An air cylinder swings on two trunnions at its front head, which also guides the rod. Distances run from the trunnions' axis. The barrel, 95 mm across, begins 32 mm behind it, with an 85 mm register 6 mm deep and then an M84 x 1.5 thread of 14 mm. The front piston must stop 86 mm behind. The room ahead of it is at least 80 mm across and open to the outside, so no air pressure reaches the head; its breather sits in the barrel 62 mm behind the axis, with its inner end 37.5 mm off the rod's line. On each side a bracket holds a 20 mm bush from 34 to 46 mm off the rod's line, with a 1.5 mm flange on its inner side; an M8 bolt with a wide washer retains it. The 32 mm rod needs a bush of 40 x 50 mm and a scraper of 45 mm. The rod's reaction is 4.8 kN, and 60 heads are needed a year.

Each trunnion takes 2,400 N, centred 7.7 mm from its root. At 19.9 mm diameter, with the M8 hole taken off, that is 2,400 x 7.7 / 753 = 25 MPa. Trunnions in one piece with the head leave no joint to work loose, so I turn it from C45 and mill a flat with a trunnion on each side.

The flats are 64.6 mm apart, which leaves 0.2 mm to each bush's flange. The trunnions end 0.3 mm beyond the bushes, so the washers retain without pinching.

The rod's bush lies from 11 mm ahead of the axis to 39 mm behind it, so the swivel's load falls within its length. The scraper sits in front of it. Behind the thread a boss of 70 mm reaches back to stop the piston, and is slim enough to leave room for air round it.

CAD program (CadQuery, mm):

```python
"""Cylinder head."""

from math import radians, tan
import cadquery as cq

SLIP, LEAD = 0.05, 0.5  # running play or glue line, lead-in chamfer
DRILL_POINT = 118
M8 = (8, 1.25)
M84_FINE = (84, 1.5)
END_PLAY = 0.2
BRACKET_TOP = 46
BRACKET_T = 12
JOURNAL_D = 20
BUSH_FLANGE_T = 1.5
HEAD_FLAT = BRACKET_TOP - BRACKET_T - BUSH_FLANGE_T - END_PLAY
TRUNNION_END = BRACKET_TOP + 0.3
BARREL_D = 95
BARREL_FRONT = -32
RETURN_PORT = -294
HEAD_RING, HEAD_NOSE = 4, 22
STROKE_BACK = 117
STROKE_ON = 56
PISTON_L = 15
PARTITION_BODY = 16
PAD = (52, 72, 4)
REGISTER_D, REGISTER_L, BARREL_THREAD_L, RELIEF_L, BOSS_D = 85, 6, 14, 3, 70
ROD_BUSH_D, ROD_BUSH_L, HEAD_CLEAR_D = 40, 50, 34  # ISO 2795 32 x 40 x 50
SCRAPER_D = 45
SCRAPER_SEAT = 11
FRONT_PISTON = RETURN_PORT + PARTITION_BODY + PAD[2] + STROKE_BACK + PISTON_L
HEAD_BOSS = FRONT_PISTON + STROKE_ON


def point_of(d):
    return d / 2 / tan(radians(DRILL_POINT / 2))


def tap_drill(thread):
    return round((thread[0] - thread[1]) * 20) / 20


def tapped(end, thread, tap_depth):
    """The room of a countersunk, tapped hole that goes down along -y from y = end."""
    mouth, d = thread[0] / 2, tap_drill(thread) / 2
    depth = tap_depth + 3 * thread[1]
    return (
        cq.Workplane("XY", origin=(0, end, 0))
        .polyline([
            (0, 1), (mouth + LEAD, 1), (mouth + LEAD, 0), (mouth, -LEAD), (mouth, -tap_depth),
            (d, -tap_depth), (d, -depth), (0, -depth - point_of(2 * d)),
        ])
        .close()
        .revolve(360, (0, 0, 0), (0, 1, 0))
    )


THREAD_END = BARREL_FRONT - REGISTER_L - BARREL_THREAD_L
HEAD_THREAD = (THREAD_END + 1, BARREL_FRONT - REGISTER_L - 2)
SCRAPER_FLOOR = HEAD_NOSE - SCRAPER_SEAT
ROD_BUSH_FLOOR = SCRAPER_FLOOR - ROD_BUSH_L

register, relief, (thread_0, thread_1) = REGISTER_D - SLIP, M84_FINE[0] - 2.5, HEAD_THREAD
part = (
    cq.Workplane("XZ")
    .polyline([
        (HEAD_CLEAR_D / 2, HEAD_BOSS),
        (BOSS_D / 2 - 2 * LEAD, HEAD_BOSS), (BOSS_D / 2, HEAD_BOSS + 2 * LEAD),
        (BOSS_D / 2, thread_0),
        (M84_FINE[0] / 2 - 2 * LEAD, thread_0), (M84_FINE[0] / 2, thread_0 + 2 * LEAD),
        (M84_FINE[0] / 2, thread_1),
        (relief / 2, thread_1), (relief / 2, thread_1 + RELIEF_L),
        (register / 2, thread_1 + RELIEF_L), (register / 2, BARREL_FRONT),
        (BARREL_D / 2, BARREL_FRONT),
        (BARREL_D / 2, HEAD_NOSE - 2 * LEAD), (BARREL_D / 2 - 2 * LEAD, HEAD_NOSE),
        (SCRAPER_D / 2 + LEAD, HEAD_NOSE), (SCRAPER_D / 2, HEAD_NOSE - LEAD),
        (SCRAPER_D / 2, SCRAPER_FLOOR),
        (ROD_BUSH_D / 2 + LEAD, SCRAPER_FLOOR), (ROD_BUSH_D / 2, SCRAPER_FLOOR - LEAD),
        (ROD_BUSH_D / 2, ROD_BUSH_FLOOR), (HEAD_CLEAR_D / 2, ROD_BUSH_FLOOR),
    ])
    .close()
    .revolve(360, (0, 0, 0), (0, 1, 0))
)

flat = cq.Workplane("XY", origin=(0, HEAD_FLAT + BARREL_D / 4, BARREL_FRONT + HEAD_RING)).box(
    BARREL_D, BARREL_D / 2, BARREL_D, centered=(True, True, False)
)
trunnion = (
    cq.Workplane("XZ", origin=(0, HEAD_FLAT, 0))
    .circle(JOURNAL_D / 2 - SLIP)
    .extrude(HEAD_FLAT - TRUNNION_END)
    .faces(">Y")
    .chamfer(LEAD)
)
bore = tapped(TRUNNION_END, M8, 16)

for angle in (0, 180):  # two flats, with a trunnion standing on each
    flat_room, journal, bore_room = (
        shape.rotate((0, 0, 0), (0, 0, 1), angle) for shape in (flat, trunnion, bore)
    )
    part = part.cut(flat_room).union(journal).cut(bore_room)

result = part
```
